This part joins a gearmotor to a worm-gear case in a robot and keeps the worm's thrust bearing in place. The case's face has M3 threads at the corners of a 31 mm square. The bearing, 32 mm outside, lies 1.8 mm below that face. The 15 mm worm end stands 4 mm out of the bearing, and a circlip on it, 21.5 mm across, ends 2 mm out. The gearhead is 32 mm in diameter, with an 18 x 2 mm pilot and M3 threads 5 mm deep on a 26 mm circle, midway between the corners. The worm can push outwards with 2.1 kN. The case is 40 mm deep, and the part should stay within that. Eight a year are wanted.

The outward thrust of 2.1 kN must go from the bearing's outer ring into the case screws, not into the gearhead. A 2 mm spigot therefore presses on the ring. The ring lies 1.8 mm deep, so 0.2 mm stays open under the flange and the screws really clamp it. Each M3 carries 2,140 / 4 = 535 N, or 106 MPa.

The part is a 39 mm square of 6061-T6, 6 mm thick. Spigot and 18 mm pilot bore are milled in one set-up, which keeps motor and worm in line.

A recess 27 mm wide and 3 mm deep clears the circlip. Counterbores sink the motor screws' heads and leave 2 mm under them, so M3 x 6 screws reach 4 mm into the gearhead. Slots of the same width cut the spigot into four lands of about 170 mm² together: 2,140 / 170 = 13 MPa.

The part in build123d (millimetres):

```python
"""Motor flange. Z = 0 is the gearhead's face, and Z points into the worm case, whose face lies at Z = 6.2."""

import math
from build123d import *

CLEAR = {3: 3.4, 4: 4.5, 5: 5.5, 6: 6.6}
BEARINGS = {"608": (8, 22, 7), "6901": (12, 24, 6), "3002": (15, 32, 13), "6804": (20, 32, 7), "6004": (20, 42, 12), "6805": (25, 37, 7), "6807": (35, 47, 7)}
PILOT_PLAY = 0.04
WORM_BORE = 8
FLANGE_SIDE, FLANGE_THICKNESS, FLANGE_SPIGOT, FLANGE_SCREW_PITCH, FLANGE_CORNER = 39, 6, 2, 31, 3
FLANGE_RECESS = 27
FLANGE_RECESS_DEPTH = 3
FLANGE_SEAT = 2
FLANGE_COUNTERBORE = 6
FLIPPER_MOTOR = dict(gearhead=(32, 33), motor=(36, 71), brake=(32, 14), encoder=(32, 12), pilot=(18, 2), screws=(3, 13, 5, 0), shaft=(WORM_BORE, 18))


def polar(radius, degrees):
    return radius * math.cos(math.radians(degrees)), radius * math.sin(math.radians(degrees))


def ring_of(radius, count, start=0):
    return [polar(radius, start + 360 * k / count) for k in range(count)]


def corners_of(size, inset):
    return [(sx * (size[0] / 2 - inset), sy * (size[1] / 2 - inset)) for sx in (-1, 1) for sy in (-1, 1)]


def motor_holes(motor):
    d, radius, depth, start = motor["screws"]
    return ring_of(radius, 4, start)


FLANGE_HOLES = corners_of((FLANGE_SCREW_PITCH, FLANGE_SCREW_PITCH), 0)

with BuildPart() as flange:
    with BuildSketch():
        RectangleRounded(FLANGE_SIDE, FLANGE_SIDE, FLANGE_CORNER)
    extrude(amount=FLANGE_THICKNESS)
    with BuildSketch(Plane.XY.offset(FLANGE_THICKNESS)):
        Circle((BEARINGS["3002"][1] - PILOT_PLAY) / 2)
        for turn in (0, 90):
            Rectangle(FLANGE_SIDE, FLANGE_COUNTERBORE, rotation=turn, mode=Mode.SUBTRACT)
    extrude(amount=FLANGE_SPIGOT)  # clamps the outer ring of the worm's thrust bearing
    with Locations((0, 0, FLANGE_THICKNESS + FLANGE_SPIGOT)):
        CounterBoreHole(FLIPPER_MOTOR["pilot"][0] / 2, FLANGE_RECESS / 2, FLANGE_RECESS_DEPTH)
        with Locations(*motor_holes(FLIPPER_MOTOR)):
            CounterBoreHole(CLEAR[3] / 2, FLANGE_COUNTERBORE / 2, FLANGE_THICKNESS + FLANGE_SPIGOT - FLANGE_SEAT)
    with Locations(*FLANGE_HOLES):
        Hole(CLEAR[3] / 2)

result = flange.part
```
